Six fixed axles of a roller deck need a support at each end; one design should serve both. Measure from the frame's top and the vehicle's centreline.

- Axles: 95.25 mm apart, three each side of the centreline, 42 mm up. Their ends are 11.99 mm round with a flat 4 mm below the axis, and reach 6 mm past a shoulder. They must not turn.
- Frame: two members with tops 30 mm wide, centred 265 mm out, with slots along the vehicle for M6 nuts.
- Accessories are held by M4 screws 65 mm each side of the centreline, 19 mm outward from the shoulders. On the chains' side one hangs under the support; on the other side one stands on top of it.
- Room: 80 mm high, under the covers, but 65 mm from 20 mm outward on; 38 mm outward, and 276 mm each side of the centreline.

A 50 kg load puts 61 N on each end of four neighbouring axles. Two chains can pull on the driven end one, close to one support, with 560 N each, one level and one 51° downward: together 910 N toward the centreline and 440 N down. Indoors; 60 a year.

An angle does it: an upright wall for the axles and a foot to stand on the frame. It is 3.04 mm DC01 sheet, laser-cut, folded once and zinc plated, 550 mm long.

The wall is 62 mm high, which leaves 14 mm above the holes. With four axles loaded about the middle, the moment is 20.8 N·m. The wall alone, cut through a hole, has some 1,640 mm³, so it sees 13 MPa. The chains' pull, 42 mm up and 27 mm from a screw, adds at most 910 x 0.042 + 440 x 0.027 = 50 N·m, which makes 43 MPa; DC01 yields at 140 MPa or more. Sideways the axle presses on a hole's edge, which is 10 mm high above the flat, with 910 / (10 x 3.04) = 30 MPa.

Each hole is a D, 12.3 mm round with its flat 4 mm below the axis. The axle rests on that flat, which sets its height and keeps it from turning without a nut or pin. The laser cuts all six at once, so their pitch is true.

The 30 mm foot points away from the rollers. It has two 6.6 mm holes over the slots and two 5.4 mm holes for pressed-in M4 nuts, which sit on top of the foot where the accessory hangs, and under it where the accessory stands.

The part in CadQuery (millimetres):

```python
"""Roller rail."""

import cadquery as cq

BRACKET_T = 3.04
CLEAR = {3: 3.4, 4: 4.5, 5: 5.5, 6: 6.6, 8: 9}  # clearance holes by thread
CLINCH = {3: (4.2, 6.3, 1.5), 4: (5.4, 7.9, 2), 6: (8.7, 11, 4)}  # self-clinching nuts: shank, body, height
WIDTH = 560
FRAME_Z1 = 600
PROFILE = 30
OUT_X = WIDTH / 2
SLOT_X = OUT_X - PROFILE / 2
CHAIN_PITCH = 9.525
ROLLERS = 6
ROLLER_LINKS = 10
ROLLER_PITCH, ROLLER_Z = ROLLER_LINKS * CHAIN_PITCH, 642
ROLLER_X = [(k - (ROLLERS - 1) / 2) * ROLLER_PITCH for k in range(ROLLERS)]
AXLE_D = 12
PILOT_FLAT = 4
SPACER_BORE = AXLE_D + 0.3
DECK_X = 275
RAIL_H = 62
RAIL_FOOT = 30
RAIL_BOLT = 19
RAIL_NUT_PITCH = 130


def holes(points, d, depth):
    return cq.Workplane("XY").pushPoints(points).circle(d / 2).extrude(depth)


def sides(x, ys):
    return [(s * x, y) for s in (-1, 1) for y in ys]


def shifted(points, x, y):
    return [(x + u, y + v) for u, v in points]


ROLLER_AXES = [(x, ROLLER_Z - FRAME_Z1) for x in ROLLER_X]

rail = (
    cq.Workplane("YZ")
    .workplane(offset=-DECK_X)
    .polyline([
        (0, RAIL_H),
        (0, 0),
        (RAIL_FOOT, 0),
        (RAIL_FOOT, BRACKET_T),
        (BRACKET_T, BRACKET_T),
        (BRACKET_T, RAIL_H),
    ])
    .close()
    .extrude(2 * DECK_X)
    .edges(cq.selectors.NearestToPointSelector((0, 0, 0)))
    .fillet(2 * BRACKET_T)
    .edges(cq.selectors.NearestToPointSelector((0, BRACKET_T, BRACKET_T)))
    .fillet(BRACKET_T)
)

bores = (
    cq.Sketch()
    .push(ROLLER_AXES)
    .circle(SPACER_BORE / 2)
    .reset()
    .push(shifted(ROLLER_AXES, 0, -PILOT_FLAT - AXLE_D / 2))
    .rect(2 * AXLE_D, AXLE_D, mode="s")
    .reset()
)

result = (
    rail
    .cut(cq.Workplane("XZ").placeSketch(bores).extrude(4, both=True))
    .cut(holes(sides(SLOT_X, [RAIL_BOLT]), CLEAR[6], 4))
    .cut(holes(sides(RAIL_NUT_PITCH / 2, [RAIL_BOLT]), CLINCH[4][0], 4))
)
```
